An air cylinder stands upright inside a square column and pulls a crosshead down toward itself with up to 1,682 N. This plate passes the reaction from the cylinder to two guide rods. Datum: cylinder axis, z = 0 at its top face, in mm.

The cylinder has a 45 mm collar through the plate and M8 threads on a 56.5 mm square. The rods, 20 mm across, stand at (−70, −28) and (70, 28) with their ends at z 9; an M10 screw enters each from below. The column's inner walls lie 105 from the axis. Through the wall at x 105, two M8 screws at y ±22, z 7.5 steady the plate. A small valve sits on the plate's edge at y 48, with M4 screws at x 24 and 46, z 7.5. Air tubes must get past. 150 a year.

The rods push on the plate at 75 mm from the cylinder's axis, so it works as a short beam: 841 N x 75 mm = 63 N m. Beside the collar's hole about 58 mm of width remains. At 15 mm thick that gives some 29 MPa, well within S355.

The thickness also serves the edges, which take M8 and M4 threads at mid-height. Rod seats 20 mm wide and 6 mm deep put the rod ends at z 9 and hold them sideways; 9 mm of steel remains underneath.

The outline is laser-cut. It reaches the wall at x 105 only on the steadied side and ends at x −92 on the other. Two corners are cut away, which leaves room for tubes. The collar's hole is 45.5 mm.

Rod seats are bored, and the remaining holes drilled and tapped in a jig. Zinc plating protects the part inside the column.

CAD program (FreeCAD, mm):

```python
"""Cylinder plate. The guide rods take the cylinder's pull; two screws through the column's wall steady the drive."""

import FreeCAD as App
import Part
from FreeCAD import Vector

X, Y, Z = Vector(1, 0, 0), Vector(0, 1, 0), Vector(0, 0, 1)
M4 = 4
M8 = 8
M10 = 10
PITCH = {M4: 0.7, M8: 1.25}
CLEAR = {M8: 9, M10: 11}
COLUMN = 220
COLUMN_WALL = 5
BUSH_BORE = 20
CYL_SCREWS = 56.5
CYL_COLLAR = 45
CYL_PLATE_W, CYL_PLATE_T, CYL_PLATE_SCREWS = 96, 15, (-22, 22)
GUIDE_ROD_D, ROD_SEAT, ROD_LEAD_IN, RODS = BUSH_BORE, 6, 0.5, [(-70, -28), (70, 28)]
OVERSPEED_VALVE = dict(screws=[(-11, 0), (11, 0)])
OVERSPEED_X = 35


def drill(shape, d, at, along, depth):
    return shape.cut(Part.makeCylinder(d / 2, depth, at, along))


def tap(shape, d, at, along, depth):
    """A blind thread; its core hole goes three pitches deeper."""
    shape = drill(shape, d, at, along, depth)
    return drill(shape, round(d - PITCH[d], 1), at, along, depth + 3 * PITCH[d])


def holes(shape, d, places):
    for x, y in places:
        shape = drill(shape, d, Vector(x, y, -1), Z, CYL_PLATE_T + 2)
    return shape


def rod_seats(shape, z):
    r = GUIDE_ROD_D / 2
    for x, y in RODS:
        shape = drill(shape, GUIDE_ROD_D, Vector(x, y, z), -Z, ROD_SEAT)
        shape = shape.cut(Part.makeCone(r + ROD_LEAD_IN, r, ROD_LEAD_IN, Vector(x, y, z), -Z))
    return shape


OVERSPEED_SEAT = Vector(OVERSPEED_X, CYL_PLATE_W / 2, CYL_PLATE_T / 2)

wall, half, tip = COLUMN / 2 - COLUMN_WALL, CYL_PLATE_W / 2, RODS[0][0] - 22
points = [(tip, -half), (40, -half), (wall, -38), (wall, half), (-40, half), (tip, -10)]
outline = Part.makePolygon([Vector(x, y, 0) for x, y in points + points[:1]])
plate = Part.Face(outline).extrude(Z * CYL_PLATE_T)
plate = plate.makeFillet(6, [e for e in plate.Edges if e.BoundBox.ZLength > CYL_PLATE_T / 2])

s = CYL_SCREWS / 2
plate = holes(plate, CYL_COLLAR + 0.5, [(0, 0)])
plate = holes(plate, CLEAR[M8], [(-s, -s), (-s, s), (s, -s), (s, s)])
plate = holes(plate, CLEAR[M10], RODS)
plate = rod_seats(plate, CYL_PLATE_T)
for y in CYL_PLATE_SCREWS:
    plate = tap(plate, M8, Vector(wall, y, CYL_PLATE_T / 2), -X, 16)
for x, z in OVERSPEED_VALVE["screws"]:
    plate = tap(plate, M4, OVERSPEED_SEAT + Vector(-x, 0, z), -Y, 10)

result = plate
Part.show(result)
```
